Each pole of a 12 kV breaker sits in an insulating box. At the fixed end a terminal must join the interrupter to the bushing and hold the interrupter in place.

Datum: the pole's axis and the terminal's inner face.

- Interrupter stem: flat end, 28 mm diameter, M8 thread in its centre, against the inner face. Its screw has a low head, 5 mm high, on a conical washer 18 mm across and 2 mm thick.
- Bushing rod: 20 mm, plugged in from the other side, ending 16 mm from the inner face, through a sprung contact band 22 mm outside and 18 mm long.
- Box floor: 62 mm below the axis and 96 mm wide, with M8 inserts 10 mm out and 35 mm to either side.
- Box end wall: 34 mm out at the floor. A thrust plate on it starts 24 mm above the axis, its face 27.5 mm out.
- The closed contacts push outward with 2,000 N.
- 630 A; dry SF6; poles 135 mm apart, with 45 mm wanted between live parts.
- 9,000 a year.

The push acts 62 mm above the floor screws and would tip the terminal. A step in its upper outer edge therefore leans on the thrust plate, which takes about 2,000 x 62 / 86 = 1.4 kN.

The body is 44 mm wide and 34 mm long. Two wings, 10 mm thick, reach the floor screws; at 90 mm over all they leave the 45 mm to the next pole. Outer edges are rounded, 2 mm on the end faces, to ease the electric field; only those of the step, which lie at the thrust plate, are left sharp.

The rod enters a 21 mm mouth with a conical lead, and behind it a 22 mm groove holds the band. The stem's screw head and its washer are sunk 7 mm into the socket's floor, out of the rod's way, and 6 mm of copper stays under it.

ETP copper conducts well and is never brazed here. Cutting the shape from a rectangular block would turn about half of it, over 1 kg, into chips. At 9,000 a year a forged blank pays, milled all over and silver-plated.

CAD program (OpenSCAD, mm):

```openscad
// Fixed block. Its step leans on a thrust plate, so that the contact force can't tip it.

$fn = 96;
eps = 0.01;

ROD_D = 20;
BOX_FLOOR = -62;
BLOCK_X = 135;
BLOCK_LENGTH = 34;
BLOCK_WIDTH = 44;
BLOCK_TOP = 36;
BLOCK_WING = 10;
BLOCK_EDGE = 2;
BLOCK_SCREW_X = 145;
BLOCK_SCREW_Y = 35;
WING_HOLE = 9;
CONTACT_BAND = [ROD_D + 2, 18];  // diameter, length
BAND_MOUTH = ROD_D + 1;
BAND_FLOOR = 13;  // the floor of its socket, from the block's inner face
BAND_LEAD = 1.5;
LOW_HEAD_SEAT = [18.5, 7];
THRUST_Z = 86;
THRUST_STEP = [27.5, BOX_FLOOR + THRUST_Z - 0.5];  // from its inner face, above the axis
SCREW_CLEARANCE = 9;  // hole for an M8 screw, ISO 273 medium

BLOCK_RADIUS = 6;
WING_RADIUS = 3;
ROOT_RADIUS = 6;  // the inside corners of the milled outline
CORNER_STEP = 7.5;  // degrees
EDGE_STEP = 15;


// With the wings that are screwed to the box; all its edges are rounded, to ease the field.
module block_body() {
    block_y = BLOCK_WIDTH / 2 - BLOCK_RADIUS;
    block_z = BLOCK_TOP - BLOCK_RADIUS;
    wing_y = BLOCK_WIDTH + 1 - WING_RADIUS;
    wing_low = BOX_FLOOR + WING_RADIUS;
    wing_high = BOX_FLOOR + BLOCK_WING - WING_RADIUS;
    root_y = BLOCK_WIDTH / 2 + ROOT_RADIUS;
    root_z = BOX_FLOOR + BLOCK_WING + ROOT_RADIUS;

    // y, z, radius, first angle, 1 for an outer corner or -1 for an inner one
    corners = [
        [wing_y, wing_low, WING_RADIUS, -90, 1],
        [wing_y, wing_high, WING_RADIUS, 0, 1],
        [root_y, root_z, ROOT_RADIUS, 270, -1],
        [block_y, block_z, BLOCK_RADIUS, 0, 1],
        [-block_y, block_z, BLOCK_RADIUS, 90, 1],
        [-root_y, root_z, ROOT_RADIUS, 0, -1],
        [-wing_y, wing_high, WING_RADIUS, 90, 1],
        [-wing_y, wing_low, WING_RADIUS, 180, 1]
    ];

    // x, inset of the outline
    layers = [
        for (a = [0 : EDGE_STEP : 90])
            [BLOCK_EDGE * (1 - cos(a)), BLOCK_EDGE * (1 - sin(a))],
        for (a = [90 : -EDGE_STEP : 0])
            [BLOCK_LENGTH - BLOCK_EDGE * (1 - cos(a)), BLOCK_EDGE * (1 - sin(a))]
    ];

    n = len(corners) * (90 / CORNER_STEP + 1);
    last = (len(layers) - 1) * n;

    polyhedron(
        points = [
            for (l = layers, c = corners, a = [0 : CORNER_STEP : 90])
                let (r = c[2] - c[4] * l[1], t = c[3] + c[4] * a)
                    [l[0], c[0] + r * cos(t), c[1] + r * sin(t)]
        ],
        faces = [
            [for (i = [0 : n - 1]) i],
            [for (i = [n - 1 : -1 : 0]) last + i],
            for (k = [0 : len(layers) - 2], i = [0 : n - 1])
                [k * n + i, (k + 1) * n + i, (k + 1) * n + (i + 1) % n],
            for (k = [0 : len(layers) - 2], i = [0 : n - 1])
                [k * n + i, (k + 1) * n + (i + 1) % n, k * n + (i + 1) % n]
        ]
    );
}

// x = 0 is the inner face; the bushing's rod plugs into a contact band from the other.
module socket() {
    band_end = BAND_FLOOR + CONTACT_BAND[1] + 0.2;
    seat = BAND_FLOOR - LOW_HEAD_SEAT[1];
    rotate([0, 90, 0])
        rotate_extrude()
            polygon([
                [0, -1],
                [SCREW_CLEARANCE / 2, -1],
                [SCREW_CLEARANCE / 2, seat],
                [LOW_HEAD_SEAT[0] / 2, seat],
                [LOW_HEAD_SEAT[0] / 2, BAND_FLOOR],
                [CONTACT_BAND[0] / 2, BAND_FLOOR],
                [CONTACT_BAND[0] / 2, band_end],
                [BAND_MOUTH / 2, band_end],
                [BAND_MOUTH / 2, BLOCK_LENGTH - BAND_LEAD],
                [BAND_MOUTH / 2 + BAND_LEAD + eps, BLOCK_LENGTH + eps],
                [0, BLOCK_LENGTH + eps]
            ]);
}

module wing_holes() {
    for (s = [-1, 1])
        translate([BLOCK_SCREW_X - BLOCK_X, s * BLOCK_SCREW_Y, BOX_FLOOR - 1])
            cylinder(d = WING_HOLE, h = BLOCK_WING + 2);
}

module thrust_step() {
    translate([THRUST_STEP[0], -BLOCK_WIDTH, THRUST_STEP[1]])
        cube([BLOCK_LENGTH - THRUST_STEP[0] + 1, 2 * BLOCK_WIDTH, BLOCK_TOP - THRUST_STEP[1] + 1]);
}

difference() {
    block_body();
    union() {
        socket();
        wing_holes();
        thrust_step();
    }
}
```
